A rider figure sits on our toy quadcopter as on a motorcycle. This piece gives him instruments, handlebar, tank, seat and ribbed side panels. y runs aft and z up from one datum on the centreline.

- It lies on the canopy: a flat bed at z 11.5 from y 25 to 66, between hollow flanks of 22 mm radius about lines at x ±31.6, z 22. Ahead of the bed the canopy slopes up to z 17.5 at y 13.7, in a notch 15.6 mm wide; behind the bed it rises to z 18.6 at y 67.3.
- One 1.7 × 6 mm screw comes up through the 0.95 mm canopy wall at y 33.
- The rider's peg, 4.6 × 5.6 mm, passes down through the seat at y 55.6; his body rests at z 14.3.
- His hands lie over the bar at y 17.2, z 24.3, between x 9 and 15 on each side, in half-round grooves of 1.63 mm radius.

Children will pick the toy up by it. Mass counts, as it flies. 60,000 a year.

Five dressed-up features in one colour can be one piece, so I mould them together in ABS and save the joints. Tank and instruments are hollow from below, with a nominal wall of 1.15 mm to keep the mass down.

The handlebar is 3.2 mm thick, which leaves 0.03 mm of radial play in the hands, and 30.4 mm long, so it just passes their outer sides. A block under its middle carries it.

The underside copies the canopy's bed and flanks. The side panels are skins about 1 mm thick that lie in the hollow flanks, each with four raised louvres. Plain round louvres would overhang the panel below them by 0.05 to 0.09 mm, and so would catch in a mould that opens straight up. So the underside of each is filled and runs straight down into the panel, with 1° of draft. Inside the tank a 3.6 mm boss takes the screw at y 33. The seat has a through hole of 4.7 × 5.7 mm, 0.05 mm a side larger than the rider's peg, so the peg sets him straight and carries a sideways knock into the seat.

The model, in CadQuery:

```python
"""Console."""

import math
import cadquery as cq

WALL = 1
DRAFT = 1
HINGE_Y = 78
HINGE_Z = -4.5
DECK_Z = HINGE_Z
SCREW_L = 6
PILOT_D = 1.42
BOSS_D = 3.6
SEAT_SCREW = (0, 33)
LEDGE_Z = 11.5
TAIL_Y = HINGE_Y + 0.2
DASH = [(13.7, 17.5)]
TAIL = [(25, LEDGE_Z), (66, LEDGE_Z), (67.3, 18.6), (69.5, 21.2), (74, 21), (TAIL_Y, 0.6), (TAIL_Y + 0.03, DECK_Z)]
FLANK_X = 31.6
FLANK_Z = 22
FLANK_R = 22
NOTCH_X = 7.8
TANK = [(18.8, [(7, 10), (6.6, 20), (6, 24.4), (3.5, 26.7)]), (25.7, [(7.6, 10), (7.3, 18.5), (6.4, 23.2), (3.5, 26.3)]),
        (28, [(13.4, 10), (11.2, 17.2), (6.6, 22.3), (3.5, 25.6)]), (40, [(13.6, 10), (9.6, 13.4), (5.8, 18.4), (3, 20.4)]),
        (48, [(10, 10), (8.2, 12.8), (6, 14), (3, 14.3)]), (61, [(7.8, 10), (7.2, 12.8), (5.8, 14), (3, 14.3)]),
        (68, [(6.8, 10), (6.4, 14.5), (5.4, 17), (3, 17.6)])]
INSTRUMENTS = [(10, [(3.6, 13.7), (7.2, 16), (7.2, 20)]), (24.6, [(3.3, 14.2), (6.6, 16.2), (6.6, 20)]), (27, [(2.8, 15.6), (5.6, 17), (5.6, 20)])]  # z, half plan
CONSOLE_WALL, BAR_Y, BAR_Z, BAR_D, BAR_X = 1.15, 17.2, 24.3, 3.2, 15.2
PANEL = [(10.8, 26.2), (16.5, 26.8), (18.9, 28), (18.9, 31.6), (17, 33.4), (17, 44.4), (10.8, 44.4)]
LOUVRE_ANGLES, LOUVRE_Y, LOUVRE_L = (33, 36.5, 40, 43.5), 38, 8.6
TENON_Y, TENON_W, TENON_L = 55.6, 4.6, 5.6


def tan(degrees):
    return math.tan(math.radians(degrees))


def polar(r, degrees):
    return r * math.cos(math.radians(degrees)), r * math.sin(math.radians(degrees))


def both_sides(half):
    return [*half, *((-x, y) for x, y in reversed(half))]


def rectangle(x, y, w, l):
    return [(x - w / 2, y - l / 2), (x + w / 2, y - l / 2), (x + w / 2, y + l / 2), (x - w / 2, y + l / 2)]


def inset(points, by):
    """The polygon with every side moved inward."""
    area = sum(a[0] * b[1] - a[1] * b[0] for a, b in zip(points, points[1:] + points[:1]))
    moved = []
    for before, here, after in zip(points[-1:] + points[:-1], points, points[1:] + points[:1]):
        u = (cq.Vector(*here) - cq.Vector(*before)).normalized()
        v = (cq.Vector(*after) - cq.Vector(*here)).normalized()
        step = cq.Vector(-u.y - v.y, u.x + v.x) * (math.copysign(1, area) * by / (1 + u.dot(v)))
        moved.append((here[0] + step.x, here[1] + step.y))
    return moved


def outline(points, level, plane="XY", corner=0):
    base = cq.Plane.named(plane)
    wire = cq.Wire.makePolygon([base.toWorldCoords((u, v, level)) for u, v in points], close=True)
    return wire.fillet2D(corner, wire.Vertices()) if corner else wire


def loft(outlines):
    return cq.Workplane(obj=cq.Solid.makeLoft(outlines, True))


def tapered(points, z0, z1, draft=DRAFT, corner=0):
    """A prism that has the outline at z0 and narrows toward z1 by the draft."""
    lean = abs(z1 - z0) * tan(draft)
    return loft([outline(points, z0, corner=corner), outline(inset(points, lean), z1, corner=corner)])


def pin(at, d, z0, z1, draft=0.5):
    """An upright round of diameter d at z0 that narrows toward z1."""
    high = z1 - z0
    return cq.Workplane(obj=cq.Solid.makeCone(d / 2, d / 2 - high * tan(draft), high, cq.Vector(*at, z0), cq.Vector(0, 0, 1)))


def pilot(at, mouth, floor):
    """The hole in which a screw forms its thread."""
    return pin(at, PILOT_D, mouth, floor, 0.55)


def flank(r):
    return cq.Workplane("XZ", origin=(FLANK_X, 90, FLANK_Z)).circle(r).extrude(100)


def tank_body(wall=0.0):
    rows = [(y + wall * (0 < k < 3), inset(both_sides([(half[0][0], half[0][1] - 2 * bool(wall)), *((x, z - 0.4 * wall) for x, z in half[1:])]), wall)) for k, (y, half) in enumerate(TANK)]
    return loft([outline(points, -y, "XZ") for y, points in rows])


def instrument_body(wall=0.0):
    rows = [(z - wall * (z != INSTRUMENTS[1][0]), inset(both_sides(half), wall)) for z, half in INSTRUMENTS]
    return loft([outline(points, z) for z, points in rows])


def saddle_bed():
    """The top of the canopy that the console lies on."""
    (back, _), (y, z) = TAIL[1:3]
    side = [(-10, DASH[0][1]), *DASH, TAIL[0], (back - 1, LEDGE_Z), (back + 0.15, LEDGE_Z + 1), (y - 0.05, z), (y + 0.6, 22), (89, 22), (89, -10), (-10, -10)]
    bed = cq.Workplane("YZ").polyline(side).close().extrude(FLANK_X, both=True)
    return bed.cut(flank(FLANK_R - 0.05).mirror("YZ", union=True))


def louvre():
    """A ridge with a round top, whose underside runs straight down into the panel with the mould's draft."""
    brow, crown, back = (polar(0.45, angle) for angle in (DRAFT, 90, 180))
    du, dv = polar(0.6, DRAFT - 90)
    foot = (brow[0] + du, brow[1] + dv)  # ends inside the panel
    return cq.Workplane("XZ").moveTo(*brow).threePointArc(crown, back).lineTo(*foot).close().extrude(LOUVRE_L)


def make_console():
    """Instruments, handlebar, tank, seat and both ribbed side panels."""
    part = tank_body().union(instrument_body())
    for outer, plan, top, corner in ((FLANK_R - 1.1, PANEL, 12.6, 1.2), (FLANK_R - 2, rectangle(16, 44.2, 3.8, 1.7), 11, 0.5)):
        panel = tapered(plan, 2, top, corner=corner).cut(flank(outer))
        part = part.union(panel.mirror("YZ", union=True))
    for angle in LOUVRE_ANGLES:
        dx, dz = polar(FLANK_R - 0.95, angle)
        ridge = louvre().translate((FLANK_X - dx, LOUVRE_Y + LOUVRE_L / 2, FLANK_Z - dz))
        part = part.union(ridge.mirror("YZ", union=True))
    bar = (
        cq.Workplane(cq.Plane(origin=(-BAR_X, BAR_Y, BAR_Z), xDir=(0, 0, -1), normal=(1, 0, 0)))
        .circle(BAR_D / 2)
        .extrude(2 * BAR_X)
        .edges("%CIRCLE")
        .fillet(0.6)
    )
    part = part.union(bar)
    part = part.union(loft([outline(rectangle(0, BAR_Y, 2 * NOTCH_X - 0.6, BAR_D + 0.3), BAR_Z), outline(rectangle(0, BAR_Y, 2 * NOTCH_X - 0.85, BAR_D + 1.7), 12)]))
    part = part.cut(tank_body(CONSOLE_WALL).intersect(tapered(rectangle(0, 40, 40, 49.6), 5, 30)))
    part = part.cut(instrument_body(CONSOLE_WALL))
    part = part.union(pin(SEAT_SCREW, BOSS_D, LEDGE_Z - 1, 25, -0.5).intersect(tank_body(WALL / 2)))
    part = part.cut(saddle_bed())
    tenon = cq.Workplane("XY", origin=(0, TENON_Y, LEDGE_Z)).rect(TENON_W + 0.1, TENON_L + 0.1).extrude(16 - LEDGE_Z)
    return part.cut(pilot(SEAT_SCREW, LEDGE_Z, LEDGE_Z + SCREW_L + 1)).cut(tenon)


result = make_console()
```
